- Carries two headlamps and a camera on the nose of a spraying drone.
- Datum: lamp centre on the housing's flat front wall; x across, y up, z forward. The wall ends 25 mm below; above, 26 mm are free, up to the foot of a whip aerial.
- Wall: 3.4 mm holes at x = ±51.5 for M3 screws, and a window of 52 x 22 mm for leads.
- Lamp board: 92 x 30 x 1.6 mm, LEDs at x = ±35, screw holes at (-17, 9) and (17, -9). Its back needs 3 mm to the wall.
- Two lenses: 20 mm across, with a 22 mm flange, 1 mm thick. They reach 9.5 mm back from the flange's front and must end 3.9 mm before the board.
- Camera: 19 x 19 x 11 mm, at x = 0, with a 14 mm snout.
- Sun, rain, pesticide mist, light knocks.
- 800 a year.

The stack sets the depth. 3 mm behind the board, 1.6 for the board, 3.9 to the lens and 9.5 of lens put the inside of the front at z = 18. With a 2 mm wall the bezel is 20 mm deep.

It is an open box, 116 x 38 mm, injection-moulded in ASA for the sun. Its sides lean 1.5 degrees and it parts at the rim, so no slides are needed. Lenses and camera go in from behind, through holes of 20.1 and 14.1 mm. The lens seats stay flat for glue, while the other inside corners are rounded.

Two columns reach back to the board and take tapping screws from behind. At x = ±51.5, deep 6.2 mm wells sink the M3 heads to 2 mm from the wall, so the screws clamp a short, solid foot.

Bare on the wall, the rim and the feet would let rain and mist creep in to the board. So the bezel gets a bead of neutral-cure silicone, which gives off no acid to corrode the board, round its rim and round both screw holes, and is screwed on while the bead is wet. A dab under each screw head keeps liquid from following the shank through the wall. To change the board, one cuts the bead and lays a new one.

The part in CadQuery (millimetres):

```python
"""Lamp bezel."""

import math
import cadquery as cq

BOARD = 1.6
CLEAR = {3: 3.4, 4: 4.5, 5: 5.5}  # ISO 273 clearance holes
PILOT = 2.3  # for 2.9 mm tapping screws
SIDES = (-1, 1)


def tan(angle):
    return math.tan(math.radians(angle))


def both(points):
    """The points and their mirror images in x."""
    return [(side * x, y) for x, y in points for side in SIDES]


def tapered(width, height, radius, length, draft):
    """A round-cornered block on z = 0 that shrinks by its draft toward the top."""
    by = length * tan(draft)
    base = cq.Sketch().rect(width, height).vertices().fillet(radius)
    top = cq.Sketch().rect(width - 2 * by, height - 2 * by).vertices().fillet(radius - by)
    return cq.Workplane("XY").placeSketch(base, top.moved(cq.Location(cq.Vector(0, 0, length)))).loft(ruled=True)


def pegs(points, d, z0, z1, draft=0):
    """Round bosses or pins, d across at z0, that shrink by their draft toward z1."""
    start, direction, length = cq.Vector(0, 0, z0), cq.Vector(0, 0, z1 - z0), abs(z1 - z0)
    if draft:
        peg = cq.Solid.makeCone(d / 2, d / 2 - length * tan(draft), length, start, direction)
    else:
        peg = cq.Solid.makeCylinder(d / 2, length, start, direction)
    return cq.Workplane("XY").pushPoints(points).eachpoint(lambda loc: peg.moved(loc))


HOUSING_WALL = 2
LAMP_PITCH = 70
LAMP_D = 20
LAMP_FLANGE = 22
BEZEL_W, BEZEL_H, BEZEL_DEPTH = 116, 38, 20
BEZEL_R = 9
BEZEL_SCREWS = both([(51.5, 0)])
LAMPS = both([(LAMP_PITCH / 2, 0)])
LAMP_BOARD_Z = 3
LAMP_BOARD_SCREWS = [(-17, 9), (17, -9)]

room = (
    tapered(BEZEL_W - 2 * HOUSING_WALL, BEZEL_H - 2 * HOUSING_WALL, BEZEL_R - HOUSING_WALL, BEZEL_DEPTH - HOUSING_WALL, 1.5)
    .cut(pegs(BEZEL_SCREWS, 9.6, 0, BEZEL_DEPTH, -1))
    .edges()
    .filter(lambda e: e.BoundingBox().zlen > 5 and 1 < abs(e.Center().y) < 5)
    .fillet(1.2)  # the screws' bosses blend into the end walls
    .cut(pegs(LAMP_BOARD_SCREWS, 5.6, LAMP_BOARD_Z + BOARD, BEZEL_DEPTH - 1, -1))
    .edges(">Z")
    .fillet(HOUSING_WALL / 2)
    .union(pegs(LAMPS, LAMP_FLANGE + 0.2, BEZEL_DEPTH - HOUSING_WALL, BEZEL_DEPTH - 2 * HOUSING_WALL, -5))  # the lenses' seats stay flat
)

bezel = (
    tapered(BEZEL_W, BEZEL_H, BEZEL_R, BEZEL_DEPTH, 1.5)  # the rim and the screws' feet, on z = 0, are bedded in silicone
    .edges(">Z")
    .fillet(1.5)
    .cut(room)
    .cut(pegs(LAMP_BOARD_SCREWS, PILOT + 0.1, LAMP_BOARD_Z, BEZEL_DEPTH - HOUSING_WALL, 0.6))
    .cut(pegs(BEZEL_SCREWS, 6.2, HOUSING_WALL, BEZEL_DEPTH + 1, -1))
    .cut(pegs(BEZEL_SCREWS, CLEAR[3], -1, 3))
    .cut(pegs(LAMPS, LAMP_D + 0.1, 17, BEZEL_DEPTH))
    .cut(pegs([(0, 0)], 14 + 0.1, 17, BEZEL_DEPTH))
)

result = bezel
```
